- Roof of an indoor service robot. It carries the touchscreen, buttons, microphones, speaker and router.
- Datum: the robot's vertical centre line, z = 0 on the upper face of the frame's top plate, y to the rear. The plate reaches from y = −200 to 232.
- Outline 420 × 490 mm, corner radius 70; nothing above z = 52.
- Side covers end at z = −37, but for two tongues on each, 28 mm wide at y = −25 and 72. These rise inside the skirt, out to x = ±205, and are screwed down on the plate; their screw heads reach z = 5.2. The front door's top is at z = −14 and falls to the covers' level between y = −222 and −194.
- The plate has keyholes at (±160, −165), 5 mm wide with entries 10 mm behind, and cross slots for M4 at (±178, 175). Behind y = 30 it is open for x within ±75.
- Screen: glass 264 × 184 × 2, body 238 × 156 behind it, tilted 7 degrees toward a standing guest.
- Three 16 mm panel buttons at the rear, 44 mm apart.
- Units hung inside by screws: microphone board (±40, 13 and 85), six microphones on a 28 mm radius about (0, 45); speaker (−95, 19 and 91); router (105, 8 and 92).
- Knocks, spills, wiping. 2,000 a year.

One piece has to be roof, screen frame and carrier for the electronics. Injection moulding gives all of that in one shot, and PC-ABS stands knocks at the rim. The wall is 3 mm.

The front slope follows the 7 degree screen and meets a rear slope in a wide curve that peaks at about z = 48. The skirt rises over the door and follows its step.

The glass lies flush in a 2.5 mm pocket with 0.6 mm of play all round at its floor; at the face, 0.29 mm of it is left in front. A 246 × 166 opening lets the body through and leaves a ledge for bonding. The pocket's depth is 2 mm for the glass and 0.5 mm for the bonding tape: in a pocket only as deep as the glass, it would stand 0.5 mm proud. The ledge under the tape is 2.2 mm thick. The pocket's sides run straight up, along the mould's pull, so the tilt needs no slide.

The buttons sit in a well in the rear rim, its floor at z = 8, over the plate's open part.

Four bosses stand on the plate and take M4 inserts. The front pair hooks into the keyholes, so only the rear two screws need reaching. Above the inserts they are cored, against sink marks. Small bosses carry the other units. The 2 mm sound holes can also let spills in, which is to be tested.

CAD program (CadQuery, mm):

```python
"""Top cap. The origin is on the floor under the robot's centre; the brief's z = 0 is z = 948 here."""

import math
import cadquery as cq

HALF_W, HALF_D, CORNER = 210, 245, 70
WALL, DRAFT, SEAM = 3, 0.6, 1
SILL_TOP = 269
SIDE_TOP = 911
UPPER_TOP = 934
RAMP_Y = (-222, -194)                                  # the upper door's top edge steps down here
RIM_TOP, RIM_ROUND = 966, 6
SCREEN_TILT, SCREEN_Y, GLASS = 7, -98, (264, 184, 2)
TAPE = 0.5                                             # bonds the glass to its ledge
ROOF_Z, ROOF_Y, ROOF_BLEND = 965, (-232, 55, 228), 300
HUMP, HUMP_Z, HUMP_LEAN = (406, 476, 65), 960, 55
WELL_HALF, WELL_Y, WELL_Z, BUTTON_X, BUTTON_Y = 65, 196, 956, 44, 221      # button recess in the rear rim
MIC_Y, MIC_R = 45, 28                                  # ring of six microphones
LINER_WALL = 3.5
BEARER = (20, 370, 4.5)
UNDER_FLOOR = LINER_WALL + BEARER[2]
LOWER_FLOOR = SILL_TOP
PAD = 2
TOP_T = 3
DECK_TOP = LOWER_FLOOR - UNDER_FLOOR
UPRIGHT = 684
TOP_Z = DECK_TOP + UPRIGHT
KEYHOLE_X = 160
KEYHOLE_Y = -165
CAP_SCREW_X = 178
CAP_SCREW_Y = 175
HEAD_BOARD_HOLES = (40, 36)
HEAD_BOARD_Z = 983
SPEAKER_XY, SPEAKER_Z, SPEAKER_HOLE = (-95, 55), 983, 36
ROUTER_XY, ROUTER_Z, ROUTER_HOLE = (105, 50), 982, 42
SIDES = (1, -1)


def tan(degrees):
    return math.tan(math.radians(degrees))


def four(dx, dy, x=0, y=0):
    return [(x + i * dx, y + j * dy) for i in SIDES for j in (-1, 1)]


def roof_z(y):
    """Height of the cap's front slope."""
    return ROOF_Z + (y - ROOF_Y[0]) * tan(SCREEN_TILT)


SCREEN_PLACE = cq.Location((0, SCREEN_Y, roof_z(SCREEN_Y)), (1, 0, 0), SCREEN_TILT)
REAR_SLOPE = math.degrees(math.atan((roof_z(ROOF_Y[1]) - ROOF_Z) / (ROOF_Y[2] - ROOF_Y[1])))


def rounded(w, h, radius):
    return cq.Sketch().rect(w, h).vertices().fillet(radius).reset()


def across_cap(profile):
    """Extrudes a (y, z) profile over the cap's whole width."""
    return cq.Workplane("YZ", origin=(-HALF_D, 0, 0)).placeSketch(profile).extrude(2 * HALF_D)


def pegs(a, b, d, spots, draft):
    """Round bosses, d across at a and widening toward b by the draft."""
    height = abs(b - a)
    cone = cq.Solid.makeCone(d / 2, d / 2 + height * tan(draft), height,
                             cq.Vector(0, 0, 0), cq.Vector(0, 0, math.copysign(1, b - a)))
    return cq.Workplane("XY", origin=(0, 0, a)).pushPoints(spots).eachpoint(lambda loc: cone.moved(loc), True)


def holes(a, b, d, spots):
    return cq.Workplane("XY", origin=(0, 0, a)).pushPoints(spots).circle(d / 2).extrude(b - a)


def cap_body(inset):
    """A flat rim, and in it a roof with sloping flanks."""
    front, crest, back = ROOF_Y
    profile = (
        cq.Sketch()
        .polygon([
            (front - 20, 940),
            (back + 20, 940),
            (back + 20, ROOF_Z - 20 * tan(REAR_SLOPE) - inset),
            (crest, roof_z(crest) - inset),
            (front - 20, roof_z(front - 20) - inset),
            (front - 20, 940),
        ])
        .vertices(">Y")
        .fillet(ROOF_BLEND - inset)
    )
    hump = (
        cq.Workplane("XY", origin=(0, 0, HUMP_Z - inset / math.sin(math.radians(HUMP_LEAN))))
        .placeSketch(rounded(*HUMP))
        .extrude(42, taper=HUMP_LEAN)
        .intersect(across_cap(profile))
    )
    # round the roof's outer edge, not the two lines where the crest blends in
    hump = (
        hump.faces().filter(lambda f: f.normalAt().z > 0.9)
        .edges().filter(lambda e: abs(e.Center().x) > 100 or abs(e.Center().y) > 150)
        .fillet(20 - inset)
    )
    return (
        cq.Workplane("XY", origin=(0, 0, SIDE_TOP + SEAM - inset))
        .placeSketch(rounded(2 * (HALF_W - inset), 2 * (HALF_D - inset), CORNER - inset))
        .extrude(RIM_TOP - SIDE_TOP - SEAM, taper=DRAFT)
        .faces(">Z").edges().fillet(RIM_ROUND - inset)
        .union(hump)
    )


CAP_SCREWS = [(s * CAP_SCREW_X, CAP_SCREW_Y) for s in SIDES]
KEYHOLES = [(s * KEYHOLE_X, KEYHOLE_Y) for s in SIDES]
HEAD_SCREWS = four(*HEAD_BOARD_HOLES, y=MIC_Y + 4)
SPEAKER_SCREWS = [(SPEAKER_XY[0], SPEAKER_XY[1] + s * SPEAKER_HOLE) for s in SIDES]
ROUTER_SCREWS = [(ROUTER_XY[0], ROUTER_XY[1] + s * ROUTER_HOLE) for s in SIDES]
MICS = [(MIC_R * math.cos(k * math.pi / 3), MIC_Y + MIC_R * math.sin(k * math.pi / 3)) for k in range(6)]


def door_relief():
    """Where the cap's skirt rises over the upper door."""
    profile = (
        cq.Sketch()
        .polygon([
            (RAMP_Y[1], 900),
            (RAMP_Y[1], SIDE_TOP + SEAM),
            (RAMP_Y[0], UPPER_TOP + 2),
            (-300, UPPER_TOP + 2),
            (-300, 900),
            (RAMP_Y[1], 900),
        ])
        .vertices(cq.selectors.NearestToPointSelector((RAMP_Y[0], UPPER_TOP + 2, 0)))
        .fillet(12)
    )
    return across_cap(profile)


def well(grow):
    back = HALF_D + 30
    floor, mouth = [rounded(2 * (WELL_HALF + g), back - WELL_Y + 2 * g, 16 + g) for g in (grow, grow + 6)]
    z = WELL_Z - grow
    return (
        cq.Workplane("XY", origin=(0, (WELL_Y + back) / 2, z))
        .placeSketch(floor, mouth.moved(cq.Location((0, 0, 1000 - z))))
        .loft(ruled=True)
    )


def screen_pocket(grow, depth):
    """Runs up along the mould's pull from a floor that lies depth under the screen's face."""
    face = rounded(GLASS[0] + 2 * grow, GLASS[1] + 2 * grow, max(4 + grow, 3)).faces().val()
    face = face.moved(SCREEN_PLACE * cq.Location((0, 0, -depth)))
    return cq.Workplane(obj=cq.Solid.extrudeLinear(face, cq.Vector(0, 0, 30)))


def make_top_cap():
    inside = (
        screen_pocket(3.5, GLASS[2] + TAPE + 2.2)
        .union(well(WALL))
        .union(pegs(TOP_Z + TOP_T, 1000, 8.5, CAP_SCREWS + KEYHOLES, DRAFT))
    )
    for z, spots in ((HEAD_BOARD_Z, HEAD_SCREWS), (SPEAKER_Z, SPEAKER_SCREWS), (ROUTER_Z, ROUTER_SCREWS)):
        inside = inside.union(pegs(z, 1000, 6, spots, 1))
    inside = inside.union(pegs(HEAD_BOARD_Z + PAD, 1000, 6, MICS, 1)).intersect(cap_body(WALL / 2))

    cap = (
        cap_body(0)
        .cut(cap_body(WALL))
        .cut(door_relief())
        .union(inside)
        .cut(screen_pocket(0.6, GLASS[2] + TAPE))
        .cut(screen_pocket(-9, 10))
        .cut(well(0))
        .cut(holes(WELL_Z - WALL, WELL_Z, 16.2, [(k * BUTTON_X, BUTTON_Y) for k in (-1, 0, 1)]))      # 16 mm panel buttons
        .cut(holes(TOP_Z + TOP_T, TOP_Z + TOP_T + 6.5, 5, CAP_SCREWS + KEYHOLES))
    )
    for top, spots in ((RIM_TOP + 7, CAP_SCREWS), (roof_z(KEYHOLE_Y), KEYHOLES)):
        cap = cap.cut(pegs(top - 2.2, TOP_Z + TOP_T + 6, 4.7, spots, DRAFT))
    for z, depth, spots in ((HEAD_BOARD_Z, 8.5, HEAD_SCREWS), (SPEAKER_Z, 8, SPEAKER_SCREWS), (ROUTER_Z, 8, ROUTER_SCREWS)):
        cap = cap.cut(holes(z, z + depth, 2.3, spots))
    return (
        cap
        .cut(holes(HEAD_BOARD_Z, 1000, 2, MICS))
        .cut(holes(SPEAKER_Z, 1000, 2, [(SPEAKER_XY[0] + 6 * i, SPEAKER_XY[1] + 6 * j) for i in (-1, 0, 1) for j in range(-3, 4)]))
    )


result = make_top_cap()
```
